The two largest joints of a robot arm each need a structural housing that turns the load path through a right angle. The datum is the centre of its open mouth, with depth along the joint's axis. A gear of 142 mm and a motor flange end 43 mm deep and are held by twelve M5 screws on 132 mm. The motor behind is 93 mm across, and a 94 mm circuit board sits at 132 mm; fitters must reach that board from the far end, which a separate cap closes with six M3 screws. The next link's axis crosses at 87 mm depth. Its 132 mm spigot enters 18 mm, from a face 96 mm off the joint's axis, with eight M6 radial threads 9 mm in and a 3 mm clocking pin. A 20 mm wide rubber band covers those screws. An emergency stop loads the housing with 336 N m. 300 a year, indoors.

Two hollow cylinders that meet at right angles suit a sand casting round one core. A356 is cast with 4 mm walls, then milled at the three openings. The gear's screws bring the load in 43 mm behind the mouth. Past their threads the barrel is 150 mm outside and 142 mm inside; as a whole tube, bent by 336 N m, it would bear 336,000 / 65,200 = 5 MPa. The branch's opening is nearly as wide as the barrel and raises this several times. Even ten times would be about 50 MPa, and A356 yields at about 80 MPa as cast, so stress does not set the wall.

An inner ring, 14 mm long with a 122 mm bore, takes the twelve M5 threads and lets the motor pass. The socket is bored to 132 mm. Its eight holes are countersunk below a 143 mm seat, where the band lies.

The cap's seam slopes by 18 degrees. On the branch side it rises to 168 mm, above the branch's top at 160 mm, so the branch stays whole. Opposite, it falls to 120 mm and leaves the board open to the side. Six inner bosses take the cap's screws. Paint covers the unmachined faces.

The part in FreeCAD (millimetres):

```python
"""Shoulder housing."""

import FreeCAD as App
import Part
from FreeCAD import Vector
from math import atan2, cos, degrees, radians, sin, tan

CLEAR = {3: 3.4, 4: 4.5, 5: 5.5, 6: 6.6, 8: 9, 10: 11}
SLIP = 0.08
LEAD = 0.5  # lead-in chamfers
CAST_WALL, CAST_STOCK, CORE_PRINT = 4, 2.5, 30
RADIAL_SCREWS, RADIAL_START, SINK = 8, 22.5, 0.5  # under the bands
CLOCK_D, CLOCK_Z = 3, 3.5  # the pin in each spigot, and its slot in the socket

# Socket
bore, depth, seat, width, band, socket_screw = 132, 18, 143, 20, 148, 6

# Housing
r, mid, branch, reach, blend = 75, 87, 73, 96, 8
seam, seam_slope, top = 144, 18, 170
cap_screws, cap_pcd, cap_start = 6, 133, 0
gear, gear_at, gear_ring, gear_pcd, gear_screws, screw = 142, 11, 24, 132, 12, 5
motor_flange, ring, ring_height = 8, 122, 14
shoulder = gear_at + gear_ring + motor_flange
back = shoulder + ring_height

X, Y, Z = Vector(1, 0, 0), Vector(0, 1, 0), Vector(0, 0, 1)


def polar(r, angle, z=0):
    return Vector(r * cos(radians(angle)), r * sin(radians(angle)), z)


def turned(*corners):
    """A round piece about Z, from its half section through corners (diameter, z)."""
    points = [Vector(d / 2, 0, z) for d, z in corners]
    return Part.Face(Part.makePolygon(points + points[:1])).revolve(Vector(0, 0, 0), Z, 360)


def branch_turned(*corners):
    """A round piece about the branch's axis, through corners (radius, distance from the joint's axis)."""
    corners = [(0, 0), *corners, (0, corners[-1][1])]
    points = [Vector(0, y, mid + radius) for radius, y in corners]
    return Part.Face(Part.makePolygon(points + points[:1])).revolve(Vector(0, 0, mid), Y, 360)


def socket_holes():
    """Countersunk holes round a socket whose face is at z = 0."""
    d, sink = CLEAR[socket_screw], 2.24 * socket_screw + 2 * SINK
    holes = []
    for k in range(RADIAL_SCREWS):
        angle = RADIAL_START + 360 * k / RADIAL_SCREWS
        place, inward = polar(seat / 2, angle, -depth / 2), polar(-1, angle)
        holes.append(Part.makeCylinder(d / 2, (seat - bore) / 2 + 0.5, place, inward))
        holes.append(Part.makeCone(sink / 2, d / 2, (sink - d) / 2, place, inward))
    return holes


def clock_slot():
    w = CLOCK_D + SLIP / 2
    return Part.makeBox(w, 14, 10, Vector(-w / 2, bore / 2 + 2 - 7, -CLOCK_Z - CLOCK_D))


def socket_room():
    """What is cut to make a socket: the bore with its lead-in, the band's seat, and the slot for the pin."""
    room = turned((0, 1), (bore + 2 * LEAD + 2, 1), (bore, -LEAD), (bore, -depth), (0, -depth))
    band_seat = turned((seat, -width), (band + 20, -width), (band + 20, 1), (seat, 1))
    return [room, band_seat, clock_slot()]


def housing_skin():
    """Barrel and branch, blended, before the slanted seam is cut."""
    skin = Part.makeCylinder(r, top + CORE_PRINT).fuse(branch_turned((branch, 0), (branch, reach)))
    crease = [e for e in skin.Edges if isinstance(e.Curve, Part.BSplineCurve)]
    return skin.makeFillet(blend, crease)


def cap_bosses():
    """Tops of the bosses for the cap's screws, just under the seam."""
    points = [polar(cap_pcd / 2, cap_start + 360 * k / cap_screws) for k in range(cap_screws)]
    return [Vector(p.x, p.y, round(seam + p.y * tan(radians(seam_slope)) - 4)) for p in points]


def boss_pad():
    a, b, c, d = Vector(0, -4, 0), Vector(12, -4, 0), Vector(12, 4, 0), Vector(0, 4, 0)
    slot = Part.Wire([
        Part.LineSegment(a, b).toShape(),
        Part.Arc(b, Vector(16, 0, 0), c).toShape(),
        Part.LineSegment(c, d).toShape(),
        Part.Arc(d, Vector(-4, 0, 0), a).toShape(),
    ])
    return Part.Face(slot).extrude(Vector(0, 0, -13))


def housing_core():
    """The hollow of a housing as cast, with its three prints."""
    room = 2 * (r - CAST_WALL)
    mouth, ring_neck, far = gear - 2 * CAST_STOCK, ring - 2 * CAST_STOCK, top + 2 * CORE_PRINT
    neck, wide = bore / 2 - CAST_STOCK, branch - CAST_WALL - 0.5
    step = reach - depth - 2
    core = branch_turned((wide, 0), (wide, step - 2 * (wide - neck)), (neck, step), (neck, reach + CORE_PRINT))
    core = core.cut(Part.makeCylinder(r - 0.5, back + 0.5, Vector(0, 0, -1)))
    core = core.fuse(turned((0, -CORE_PRINT), (mouth, -CORE_PRINT), (mouth, shoulder - CAST_STOCK), (ring_neck, shoulder - CAST_STOCK),
                            (ring_neck, back), (room, back), (room, far), (0, far))).removeSplitter()
    pad = boss_pad()
    for boss in cap_bosses():
        at = App.Placement(boss + Vector(0, 0, 1.5), App.Rotation(Z, degrees(atan2(boss.y, boss.x))))
        core = core.cut(pad.transformed(at.toMatrix()))
    return core


def housing_holes():
    holes = [Part.makeCylinder(screw / 2, ring_height, polar(gear_pcd / 2, (180 + 360 * k) / gear_screws, shoulder)) for k in range(gear_screws)]
    for boss in cap_bosses():
        place = boss + Vector(0, 0, 7)
        holes.append(Part.makeCylinder(3 / 2, 18.5, place, Vector(0, 0, -1)))
        holes.append(Part.makeCylinder(7 / 2, 7, place, Vector(0, 0, -1)))
    return holes


def above_seam():
    half = 1.5 * r
    rise = half * tan(radians(seam_slope))
    corners = [Vector(-half, -half, seam - rise), Vector(half, -half, seam - rise), Vector(half, half, seam + rise), Vector(-half, half, seam + rise)]
    return Part.Face(Part.makePolygon(corners + corners[:1])).extrude(Vector(0, 0, top))


casting = housing_skin().cut(above_seam())
casting = casting.cut(housing_core())
casting = casting.cut(turned((0, -1), (gear + 2 * LEAD + 2, -1), (gear, LEAD), (gear, shoulder), (ring, shoulder), (ring, back + 1), (0, back + 1)))
for hole in housing_holes():
    casting = casting.cut(hole)

branch_end = App.Placement(Vector(0, reach, mid), App.Rotation(Vector(-1, 0, 0), Z, Y))
for tool in socket_room() + socket_holes():
    casting = casting.cut(tool.transformed(branch_end.toMatrix()))

result = casting.removeSplitter()
Part.show(result)
```
